- Carries a servo motor's rotor and drives a belt pulley. All positions are from the motor's mounting face, rearward positive.
- Pulley: 22 h6 out to -60, key 6 x 6 x 40 centred at -36, M6 thread in the end.
- Seal lip for a 25 shaft, between -3 and 4.
- Front bearing, bore 25, from 7 to 22; holds the shaft both ways.
- Rotor core: 90 long from 28, bore 30, shrunk on, with an 8 x 7 x 80 key; a 6 mm ring is shrunk on behind it.
- Rear bearing, bore 20, from 146 to 160.
- Encoder: 9 mm bore with a flat 4 from the axis, 17.5 deep from 171, pulled on by an M4 screw. Its flat must line up with the rotor key.
- 900 N sideways at -36, 300 N inward, 30 N m, 1500 rpm.
- Make 10,000 a year.

Everything has to slide on from one end or the other, so the diameters fall both ways from a 36 mm collar at 24.5 to 28. The core comes from behind and stops on the collar. The front bearing comes from the front and stops on a 31 mm shoulder.

C45 is turned from bar, and the journals are ground. Ahead of the bearing seat the shaft is 24.96, so the bearing passes freely and the seal still finds its size.

A groove 23.9 across, just in front of the bearing, takes a circlip against the 300 N push. The belt bends it with 900 × 43 = 38.7 N m, or 29 MPa, low enough for a sharp groove in this steel.

Both keyways and the encoder's flat face the same way, so the encoder is clocked to the rotor. The stub is 17 long in a 17.5 bore, so the M4 screw pulls the encoder against the 14 mm neck before the stub bottoms.

The model, in CadQuery:

```python
"""Shaft."""

from math import radians, tan
import cadquery as cq

PILOT_H = 5
FRONT_BEARING, FRONT_BEARING_Z = (25, 52, 15), 7  # 6205
REAR_BEARING, REAR_BEARING_Z = (20, 47, 14), 146  # 6204
FRONT_BEARING_END = FRONT_BEARING_Z + FRONT_BEARING[2]
REAR_BEARING_END = REAR_BEARING_Z + REAR_BEARING[2]
SEAT_GRIP = 0.01
SHAFT_GROOVE = (23.9, 1.3)  # DIN 471 for 25
SHAFT_D, SHAFT_OUT = 22, 60
OUTPUT_KEY, OUTPUT_KEY_Z, OUTPUT_KEYWAY = (6, 6, 40), -36, 3.5
ROTOR_KEY, ROTOR_KEYWAY = (8, 7, 80), 4  # DIN 6885 A
KEYWAY_GRIP = 0.02  # P9
SHOULDER_D, COLLAR_D, COLLAR_L = 31, 36, 3.5
CORE_SEAT_D, NECK_D = 30, 26
STUB_NECK_D, STUB_D, STUB_Z, SHAFT_END = 14, 9, 171, 188
STUB_FLAT, STUB_FLAT_L = 4, 10  # from the axis, in line with the rotor key: it clocks the encoder to the poles
NOSE_THREAD, TAIL_THREAD = 16, 10  # M6 and M4 end holes
STACK_Z, STACK_L = 28, 90
STACK_END, STACK_MID = STACK_Z + STACK_L, STACK_Z + STACK_L / 2
RING_T = 6
PITCH = {3: 0.5, 4: 0.7, 5: 0.8, 6: 1}


def tapped_hole(d, thread, drilled, centre_d):
    """The room of a blind tapped hole with its centre, from z = 0 downward."""
    core = (d - PITCH[d]) / 2
    centre_depth = (centre_d - d) / 2 / tan(radians(30))  # DIN 332 D centre
    return (
        cq.Workplane("XZ")
        .polyline([(0, 0), (centre_d / 2, 0), (d / 2, -centre_depth), (d / 2, -thread), (core, -thread),
                   (core, -drilled), (0, -drilled - core * tan(radians(20)))])
        .close()
        .revolve(360, (0, 0), (0, 1))
    )


def shaft_steps():
    """Diameter, start and end of each step, from the output end."""
    ends = [(SHAFT_D, -PILOT_H), (FRONT_BEARING[0] - 0.04, FRONT_BEARING_Z), (FRONT_BEARING[0] + SEAT_GRIP, FRONT_BEARING_END),
            (SHOULDER_D, STACK_Z - COLLAR_L), (COLLAR_D, STACK_Z), (CORE_SEAT_D, STACK_END + RING_T + 1), (NECK_D, REAR_BEARING_Z),
            (REAR_BEARING[0] + SEAT_GRIP, REAR_BEARING_END + 1), (STUB_NECK_D, STUB_Z), (STUB_D - 0.02, SHAFT_END)]
    starts = [-SHAFT_OUT] + [z for _, z in ends]
    return [(d, start, end) for (d, end), start in zip(ends, starts)]


m6 = tapped_hole(6, NOSE_THREAD, NOSE_THREAD + 4, 8)
m4 = tapped_hole(4, TAIL_THREAD, TAIL_THREAD + 3, 5)

shaft = cq.Workplane("XY")
for k, (d, start, end) in enumerate(shaft_steps()):
    step = cq.Workplane("XY", origin=(0, 0, start)).circle(d / 2).extrude(end - start)
    if k < 2:
        step = step.faces("<Z").edges().chamfer(0.5)
    elif k >= 5:
        step = step.faces(">Z").edges().chamfer(0.5)
    shaft = step if k == 0 else shaft.union(step)

groove = (
    cq.Workplane("XY", origin=(0, 0, FRONT_BEARING_Z - SHAFT_GROOVE[1]))
    .circle(COLLAR_D / 2)
    .circle(SHAFT_GROOVE[0] / 2)
    .extrude(SHAFT_GROOVE[1])
)
shaft = (
    shaft.cut(groove)
    .cut(m6.rotate((0, 0, 0), (1, 0, 0), 180).translate((0, 0, -SHAFT_OUT)))
    .cut(m4.translate((0, 0, SHAFT_END)))
)

for (width, _, length), z, floor in ((OUTPUT_KEY, OUTPUT_KEY_Z, SHAFT_D / 2 - OUTPUT_KEYWAY), (ROTOR_KEY, STACK_MID, CORE_SEAT_D / 2 - ROTOR_KEYWAY)):
    keyway = cq.Workplane("YZ", origin=(floor, 0, z)).slot2D(length, width - KEYWAY_GRIP, 90).extrude(width)
    shaft = shaft.cut(keyway)

stub_flat = cq.Workplane("XY", origin=(STUB_FLAT, 0, SHAFT_END - STUB_FLAT_L)).box(
    STUB_D - STUB_FLAT, 2 * STUB_D, STUB_FLAT_L, centered=(False, True, False)
)
shaft = shaft.cut(stub_flat)

result = shaft
```
